- Supports the shaft of a hand-turned fine screw where it leaves its aluminium housing, and centres the friction washers under the knob.
- Datum: the housing's flat outer face.
- Seat: reamed 5.6 mm. Two of the three housings have it 4 mm deep. In the third it goes right through a 3.5 mm wall, and a thrust washer lies against the far side; the bush must not touch that washer.
- Shaft: stainless, 3.95 mm, greased, turned by fingers.
- Washers on the outer face: PTFE, 8.4 mm bore and 1.6 mm thick, then a steel shim, 8 mm bore and 0.2 mm thick. Above them is a wave washer of 10 mm bore.
- The knob's hub turns 2.6 mm above the face.
- Side load: one finger giving 0.8 N m on a 12.7 mm radius pushes with 0.8 / 0.0127 = 63 N.
- Room air, 1,500 a year for 500 units.

A stainless shaft turning directly in aluminium would wear the housing, so the shaft runs in greased phosphor bronze. The bore is 4 mm. Pressing the bush in closes it by an estimated 0.02 mm, which leaves about 0.03 mm of running play.

The bore continues through the flange and gives 4.9 mm of bearing length between its countersinks. The average pressure under a finger's push is 63 / (4 × 4.9) = 3.2 MPa, which is light for bronze.

The shank is 5.63 mm across for a press fit, with a tapered lead-in. It is 3.2 mm long, so it ends 0.3 mm short of the thrust washer in the thinnest housing.

The 7.9 mm flange fits inside the shim's 8 mm bore. It is 2.1 mm high, more than the 1.8 mm of PTFE and shim together, so neither can slip off centre. The hub still clears it by 0.5 mm.

Seat diameter, shoulder and bore are turned in one chucking, which keeps them concentric. The flange's face is cut afterwards.

The model, in CadQuery:

```python
"""Bush. Carries a drive screw's journal; its flange centres the washers under the knob. Origin under the flange"""

import cadquery as cq

PRESS = 0.03
EDGE = 0.2  # broken edges
LEAD_IN, LEAD_IN_L = 0.15, 0.4  # taper on what is pressed in
JOURNAL_D = 4
BUSH_D, BUSH_L, BUSH_FLANGE_D, BUSH_FLANGE_T = 5.6, 3.2, 7.9, 2.1


def press_shank(d, length, tight=PRESS, lead=LEAD_IN_L):
    """A shank for a reamed seat of that diameter, with its lead-in, down from the origin."""
    radius = (d + tight) / 2
    return (
        cq.Workplane("XZ")
        .polyline(
            [
                (0, 0),
                (radius, 0),
                (radius, lead - length),
                (radius - LEAD_IN, -length),
                (0, -length),
            ]
        )
        .close()
        .revolve(360, (0, 0, 0), (0, 1, 0))
    )


bush = (
    cq.Workplane("XY")
    .circle(BUSH_FLANGE_D / 2)
    .extrude(BUSH_FLANGE_T)
    .union(press_shank(BUSH_D, BUSH_L))
    .faces(">Z")
    .workplane()
    .cskHole(JOURNAL_D, JOURNAL_D + 2 * EDGE, 90)
    .faces("<Z")
    .workplane()
    .cskHole(JOURNAL_D, JOURNAL_D + 2 * EDGE, 90)
)

result = bush
```
